A driven ball of 152.4 mm needs guiding at its equator. Small plastic rollers do this, four to a ball, and this part holds one of them.

Requirements, from the roller's axis (horizontal, 76.2 above the floor, 87.4 from the ball's centre):
- roller 22 mm in diameter, 30 long, turning on a 6 mm pin 45 long; it must stand 0.2 off the ball;
- a housing flange bears 21.8 above the axis, a base plate 18.2 below it;
- two M5 screws pass from flange to plate, ±27 along the axis;
- 3 mm dowels at ±20 along the axis, from above and on some copies from below, reaching in 5 mm;
- the ball pushes the roller outward with up to 280 N;
- the roller must drop in from below;
- 1,200 a year.

The part is a spacer and a bearing fork at once, so I make it one block, 66 x 18 x 40 mm, milled from 6061-T6 bar. Its height fills the space between flange and plate, and the screws clamp straight through it.

A slot 30.4 mm wide, open below, takes the roller with 0.2 mm at each end. Its roof lies 16 mm over the axis, with 4.5 mm corner radii for a stout cutter. At 18 mm the block is narrower than the roller, which therefore stands 2 mm proud and meets the ball first.

The 6 mm pin bore runs right through in one pass. Each leg grips 7.3 mm of pin: 140 N / (6 x 7.3) = 3.2 MPa. The M5 screws cross the bore 2 mm beyond the pin's ends, so the pin can't wander out. Dowel holes, 6 mm deep at both faces, set the gap to the ball; screw clearance alone couldn't hold 0.2 mm.

The model, in build123d:

```python
"""Bushing fork. Dowelled under the housing, which sets its roller 0.2 off the ball; the origin is on its roller's axis, which runs along x."""

import math
from build123d import *

BALL_R = 76.2
HOUSING_Z = 98
BUSHING_L = 30
FORK_L = 66
FORK_W = 18
FORK_SCREW = 27
FORK_DOWEL = 20
BASE_Z = 50
BASE_T = 8
BASE_TOP = BASE_Z + BASE_T
CLEAR = {3: 3.4, 4: 4.5, 5: 5.5, 6: 6.6, 8: 8.5}
X = Vector(1, 0, 0)
Z = Vector(0, 0, 1)
CUT = Mode.SUBTRACT


def tan(degrees):
    return math.tan(math.radians(degrees))


def level(points, z):
    return [Pos(x, y, z) for x, y in points]


def aim(at, along):
    """The place whose z axis starts at a point and runs along a direction."""
    return Plane(origin=at, z_dir=along).location


def rounded(points):
    """A sketch through points (x, y) or (x, y, corner radius)."""
    with BuildSketch(mode=Mode.PRIVATE) as s:
        Polygon(*(p[:2] for p in points), align=None)
        for x, y, r in (p for p in points if len(p) > 2 and p[2]):
            fillet(s.vertices().sort_by_distance((x, y, 0))[0], r)
    return s.sketch


def bored(places, section):
    """Holes of one section (r, depth), from each place along its -z."""
    tool = Solid.revolve(Face(Wire.make_polygon([(r, 0, -depth) for r, depth in [(0, section[0][1]), *section]])), 360, Axis.Z)
    add([place * tool for place in places], mode=CUT)


def drilled(places, d, depth, above=0):
    bored(places, [(d / 2, -above), (d / 2, depth), (0, depth)])


def blind(places, d, depth, pilot, further):
    """A reamed or tapped hole with the pilot drill's end beyond it."""
    bored(places, [(d / 2, 0), (d / 2, depth), (pilot / 2, depth), (pilot / 2, depth + further), (0, depth + further + pilot / 2 * tan(20))])


FORK_HOLES = [aim((side * FORK_DOWEL, 0, z - BALL_R), out) for z, out in ((HOUSING_Z, Z), (BASE_TOP, -Z)) for side in (-1, 1)]

foot, top, gap = BASE_TOP - BALL_R, HOUSING_Z - BALL_R, BUSHING_L / 2 + 0.2
half = [(FORK_L / 2, top), (FORK_L / 2, foot), (gap, foot), (gap, 16, 4.5)]
with BuildPart() as p:
    extrude(Plane.XZ * rounded(half + [(-x, *more) for x, *more in half[::-1]]), FORK_W / 2, both=True)
    drilled(level([(-FORK_SCREW, 0), (FORK_SCREW, 0)], top), CLEAR[5], top - foot)
    drilled([aim((FORK_L / 2, 0, 0), X)], 6, FORK_L)
    blind(FORK_HOLES, 3, 6, 2.8, 0.5)

result = p.part
```
